- Job: floor and both end walls of a tracked robot's hull. Total mass of the robot is 300 kg.
- Datum: ground under the middle axle; x forward, y left, z up, in mm.
- Two flat side plates close it, inner faces at y = ±194.
- A deck seals on its rim at z = 378, from x = −470 to 510.
- Underside at least 95 above ground; it must ride over kerbs.
- A battery tray with 34 kg stands on the floor at x = −200.
- Front wall: camera at y 0, z 320, two M4 screws 76 apart, lead through the middle.
- Rear wall: charger at y 0, z 333, four M5 screws at 196 × 40, lead at y 60; M50 vent at y 148, z 322; rear box on four M6 screws at y ±55 and ±160, z 261; towing eye at z 185, pull 3 kN.
- Rain, mud and stones. 12 a year.

Floor and end walls have to keep water out and take knocks, so I make them from one sheet. Laser-cut and bent 5052 leaves no seam across the underside, and it welds well to the side plates.

The sheet is 6 mm thick. That gives the M4, M5 and M6 screws at least one diameter of thread directly in the wall, so these screws need no nuts inside a crowded hull.

The rear wall alone is too weak for the towing eye. As a strip held at both sides, 388 mm long and 233 mm high, it takes 3000 × 388 / 8 = 145,500 N mm on 1398 mm³, which is 104 MPa; beside a weld, 5052 yields at some 65 to 90 MPa. So a 6061 flat bar 80 × 25 and 400 long runs across the outside, from z 155 to 235, with the eye welded to the bar. Even with no help from the wall the bar sees only 35 MPa (3000 × 388 / 4 on 8333 mm³). It laps the rear edges of both side plates and brings the pull straight to them; a bar that ended between them would leave the last few millimetres to the thin wall. It goes on after the side plates, over seams ground flush, and is welded all round; a 5 mm bevel at each end makes room for the weld to the plate. The bar adds 2.2 kg. I have asked the eye's designer to set the eye 25 mm further back, on the bar's face at x = −495.

Four 45° bends form a 35 mm chine at each end, which slides up a kerb where a square corner would catch. Their inner radius is 10 mm, over one and a half times the thickness, so the sheet does not crack. The underside lies at 110 mm.

All holes are cut in the flat. The vent's hole is 50.5 mm and the two lead holes are 22 mm. The walls end square at z = 378, as a plain land for the deck's gasket.

CAD program (build123d, mm):

```python
"""Belly."""

from build123d import *

FRONT = (1, 0, 0)
REAR = (-1, 0, 0)
LEFT = (0, 1, 0)
UP = (0, 0, 1)
CUT = Mode.SUBTRACT


def side(y):
    """Sketch plane for (x, z); it extrudes to the right."""
    return Plane.XZ.offset(-y)


def spot(way, point):
    """A place on a face that looks along way."""
    return Plane(point, x_dir=LEFT if way[0] else FRONT, z_dir=way).location


def spots(way, points):
    return [spot(way, p) for p in points]


def grid(centre, long, wide=0):
    """Places at the corners of a rectangle, or at the ends of a line."""
    return [centre * Pos(x, y) for x in sorted({-long / 2, long / 2}) for y in sorted({-wide / 2, wide / 2})]


def lifted(places, by):
    return [p * Pos(0, 0, by) for p in places]


HULL_REAR, HULL_FRONT, HULL_HALF, HULL_T, CHINE = -470, 510, 200, 6, 35
BELLY_Z = 110
DECK_Z = 390
DECK_T = 10
GASKET_GAP = 2
INSIDE_HALF = HULL_HALF - HULL_T
CEILING_Z = DECK_Z - DECK_T
RIM_Z = CEILING_Z - GASKET_GAP
HULL_LINE = [(HULL_REAR, RIM_Z), (HULL_REAR, BELLY_Z + CHINE), (HULL_REAR + CHINE, BELLY_Z), (HULL_FRONT - CHINE, BELLY_Z), (HULL_FRONT, BELLY_Z + CHINE), (HULL_FRONT, RIM_Z)]
HULL_BEND = 10
TOW_BAR_T, TOW_BAR_H, TOW_BAR_Z, TOW_BEVEL = 25, 80, 155, 5  # thickness, height, lower edge, and the bevel for the weld at each end
DRIVING_CAMERA = spot(FRONT, (HULL_FRONT, 0, 320))
CHARGER, CHARGER_FEET, CHARGER_LEAD = spot(REAR, (HULL_REAR, 0, 333)), (196, 40), 60
BOX_REAR = -350
AIR_INLET, AIR_OUTLET, VENT_THREAD, VENT_STEM, VENT_NUT_H = *spots(REAR, [(HULL_REAR, 148, 322), (BOX_REAR, 0, 468)]), 50, 14, 7
REAR_BOX_FRONT = -402
REAR_BOX_FLOOR = 277
HOOD_FEET = spots(UP, [(REAR_BOX_FRONT + 16, y, DECK_Z) for y in (-160, -55, 55, 160)])
FLOOR_FEET = spots(REAR, [(HULL_REAR, p.position.Y, REAR_BOX_FLOOR - 16) for p in HOOD_FEET])


def outline(plane, points):
    """A closed sketch through (u, v) points; a third number rounds that corner."""
    with BuildSketch(plane) as sketch:
        corners = [p[:2] for p in points]
        clockwise = sum(a[0] * b[1] - a[1] * b[0] for a, b in zip(corners, corners[1:] + corners[:1])) < 0
        Polygon(*(corners[::-1] if clockwise else corners), align=None)
        for u, v, radius in (p for p in points if len(p) > 2):
            fillet(sketch.vertices().sort_by_distance((u, v, 0))[0], radius)
    return sketch.sketch


def inward(points, by, closed=True):
    """The same corners, moved to the left of the line's direction."""
    moved = []
    for k, p in enumerate(points):
        here = complex(*p[:2])
        before, after = here - complex(*points[k - 1][:2]), complex(*points[(k + 1) % len(points)][:2]) - here
        if not closed:
            before, after = after if k == 0 else before, before if k == len(points) - 1 else after
        a, b = 1j * before / abs(before), 1j * after / abs(after)
        here += by * (a + b) / (1 + (a * b.conjugate()).real)
        moved.append((here.real, here.imag))
    return moved


def prism(plane, points, depth, mode=Mode.ADD):
    extrude(outline(plane, points), depth, dir=plane.z_dir, mode=mode)


def fold(plane, points, thickness, width, radius=None):
    """A strip of sheet bent along the points, its metal to their left; a third number is that bend's own inner radius."""
    other, near, far = inward(points, thickness, closed=False), [], []
    for a, b, c, q in zip(points, points[1:], points[2:], other[1:]):
        inner = b[2] if len(b) > 2 else radius or 1.5 * thickness
        to_left = (b[0] - a[0]) * (c[1] - b[1]) > (b[1] - a[1]) * (c[0] - b[0])
        near.append((*b[:2], inner + thickness * to_left))
        far.append((*q, inner + thickness * (not to_left)))
    prism(plane, [points[0], *near, points[-1], other[-1], *far[::-1], other[0]], width)


def drill(places, diameter, depth):
    """Holes into the faces at these places; at a screw's own diameter they are threads."""
    with Locations(*lifted(places, -depth / 2)):
        Cylinder(diameter / 2, depth, mode=CUT)


with BuildPart() as belly:
    fold(side(INSIDE_HALF), HULL_LINE, HULL_T, 2 * INSIDE_HALF, HULL_BEND)
    drill(grid(DRIVING_CAMERA, 76), 4, HULL_T)
    drill(grid(CHARGER, *CHARGER_FEET), 5, HULL_T)
    drill(FLOOR_FEET, 6, HULL_T)
    drill([AIR_INLET], VENT_THREAD + 0.5, HULL_T)
    drill([DRIVING_CAMERA, CHARGER * Pos(CHARGER_LEAD, 0)], 22, HULL_T)
    # A 6061 bar, welded on after the side plates, takes the towing eye's pull to their rear edges
    bar_end = [(HULL_REAR, HULL_HALF - TOW_BEVEL), (HULL_REAR - TOW_BEVEL, HULL_HALF), (HULL_REAR - TOW_BAR_T, HULL_HALF)]
    prism(Plane.XY.offset(TOW_BAR_Z), bar_end + [(x, -y) for x, y in bar_end[::-1]], TOW_BAR_H)

result = belly.part
```
